Two opposed racks turn a swivel drive's shaft through this gear. Heights are from the underside of the body.

- Racks: module 0.7, 20° pressure angle, reference lines 4.48 mm either side of the axis, teeth between heights 7.9 and 13.9 mm. A travel of 13.2 mm must give 180°.
- The shaft is lowered with this gear into racks already in place, through a 10.6 mm bore.
- Below: a plain bush, 6 mm bore, from 0.6 to 6.6 mm.
- Above: the shaft's end face at 15.8 mm, with a 7 mm seat 4.6 mm deep and then a hexagon socket, 5.5 mm across flats, up to 24.8 mm.
- A 2.5 mm cable runs along the axis.
- End stops send up to 800 N through the teeth, 3.4 N m.
- 3,000 a year, greased.

A travel of 13.2 mm for half a turn means a pitch radius of 4.2 mm, so module 0.7 gives 12 teeth. The racks stand 0.28 mm further out than that radius, which is a profile shift of 0.4 and keeps the tooth roots from being undercut.

The teeth are hobbed, and the hob has to run out at both ends. Journal and spigot are therefore thinner than the 7.21 mm root circle. The spigot is 7.03 mm, a 0.03 mm press in the seat. A hexagon of 5.46 mm above it sets the angle and backs the fit. At the spigot's undercut, 6.63 mm with a 3 mm bore, 3.4 N m gives about 62 MPa.

Stainless 420 is hardened to 46 HRC for the end blows. Journal and spigot are then ground in one holding. The 5.97 mm journal runs free in the bush, and the lower tooth ends are chamfered to slide into mesh.

Left sharp, the mouths of the 3 mm bore would, once hardened, chafe the cable as the shaft swings. Both are therefore rounded to a 0.5 mm radius before hardening; of the end faces' width of about 1.2 mm, 0.7 mm stays flat.

The part in build123d (millimetres):

```python
"""Pinion."""

from math import acos, cos, pi, radians, sin, tan
from build123d import *

EDGE, LEAD = 0.2, 0.3  # broken edges and lead-in chamfers
LOWER = (6, 9, 6)
PASSAGE_D, MOUTH_R = 3, 0.5  # mouths rounded before hardening, to spare the cable
BOSS_Z = 15.8
JOURNAL_D = LOWER[0] - 0.03
UNDERCUT_W, UNDERCUT_DEPTH = 1, 0.2  # run-out for the grinding wheel
SEAT_D = 7
SPIGOT_TIGHT = 0.03
SPIGOT_LEN = 4.4
HEX_AF = 5.5
HEX_PLAY = 0.04
HEX_LEN = 4.4
HEX_LEAD = 0.3
SPIGOT_D, PINION_TOP = SEAT_D + SPIGOT_TIGHT, BOSS_Z + SPIGOT_LEN + HEX_LEN
MODULE, TEETH, SHIFT, PRESSURE_ANGLE, BACKLASH = 0.7, 12, 0.4, 20, 0.03
SHAFT_END, PINION_FROM, PINION_LEAD = 0.5, 6.9, 0.6
PITCH_R, TOOTH_PITCH = MODULE * TEETH / 2, pi * MODULE
TIP_R, ROOT_R = PITCH_R + MODULE * (SHIFT + 1), PITCH_R + MODULE * (SHIFT - 1.25)


def turned(points, plane=Plane.XY):
    """A solid of revolution about the plane's normal, from (radius, height) corners."""
    with BuildPart(mode=Mode.PRIVATE) as solid:
        with BuildSketch(Plane.XZ):
            with BuildLine():
                Polyline(*points, close=True)
            make_face()
        revolve(axis=Axis.Z)
    return plane * solid.part


def pinion_outline():
    """Involute teeth, with a gap on the x axis."""
    alpha = radians(PRESSURE_ANGLE)
    base = PITCH_R * cos(alpha)
    half = (TOOTH_PITCH / 2 + 2 * SHIFT * MODULE * tan(alpha) - BACKLASH) / (2 * PITCH_R)

    def flank(r):
        a = acos(min(base / r, 1))
        return half + (tan(alpha) - alpha) - (tan(a) - a)

    def polar(r, angle):
        return r * cos(angle), r * sin(angle)

    radii = [base + (TIP_R - base) * (k / 5) ** 1.5 for k in range(6)]
    step = 2 * pi / TEETH
    with BuildSketch(mode=Mode.PRIVATE) as outline:
        with BuildLine():
            for middle in [(k + 0.5) * step for k in range(TEETH)]:
                for s in (-1, 1):
                    Line(polar(ROOT_R, middle + s * flank(base)), polar(base, middle + s * flank(base)))
                    Spline(*[polar(r, middle + s * flank(r)) for r in radii])
                ThreePointArc(polar(TIP_R, middle - flank(TIP_R)), polar(TIP_R, middle), polar(TIP_R, middle + flank(TIP_R)))
                ThreePointArc(polar(ROOT_R, middle + flank(base)), polar(ROOT_R, middle + step / 2), polar(ROOT_R, middle + step - flank(base)))
        make_face()
    return outline.sketch


journal, spigot, hex_z = JOURNAL_D / 2, SPIGOT_D / 2, BOSS_Z + SPIGOT_LEN
with BuildPart() as pinion:
    add(turned([
        (0, SHAFT_END), (journal - LEAD, SHAFT_END), (journal, SHAFT_END + LEAD), (journal, PINION_FROM - UNDERCUT_W),
        (journal - UNDERCUT_DEPTH, PINION_FROM - UNDERCUT_W), (journal - UNDERCUT_DEPTH, PINION_FROM),
        (spigot - UNDERCUT_DEPTH, PINION_FROM), (spigot - UNDERCUT_DEPTH, BOSS_Z + UNDERCUT_W), (spigot, BOSS_Z + UNDERCUT_W),
        (spigot, hex_z - EDGE), (spigot - EDGE, hex_z), (spigot - EDGE, PINION_TOP - 2 * HEX_LEAD), (spigot - EDGE - 2 * HEX_LEAD, PINION_TOP), (0, PINION_TOP),
    ]))
    with BuildSketch(Plane.XY.offset(hex_z)):
        Circle(SPIGOT_D)
        RegularPolygon((HEX_AF - HEX_PLAY) / 2, 6, major_radius=False, mode=Mode.SUBTRACT)
    extrude(amount=HEX_LEN, mode=Mode.SUBTRACT)

    # Teeth, chamfered below to slide into mesh
    with BuildSketch(Plane.XY.offset(PINION_FROM)):
        add(pinion_outline())
    extrude(amount=BOSS_Z - PINION_FROM)
    add(turned([(TIP_R - PINION_LEAD, PINION_FROM), (TIP_R + PINION_LEAD, PINION_FROM), (TIP_R + PINION_LEAD, PINION_FROM + 2 * PINION_LEAD)]), mode=Mode.SUBTRACT)
    with Locations((0, 0, PINION_TOP)):
        Hole(PASSAGE_D / 2)
    fillet(pinion.edges().filter_by(GeomType.CIRCLE).group_by(SortBy.RADIUS)[0], MOUTH_R)

result = pinion.part
```
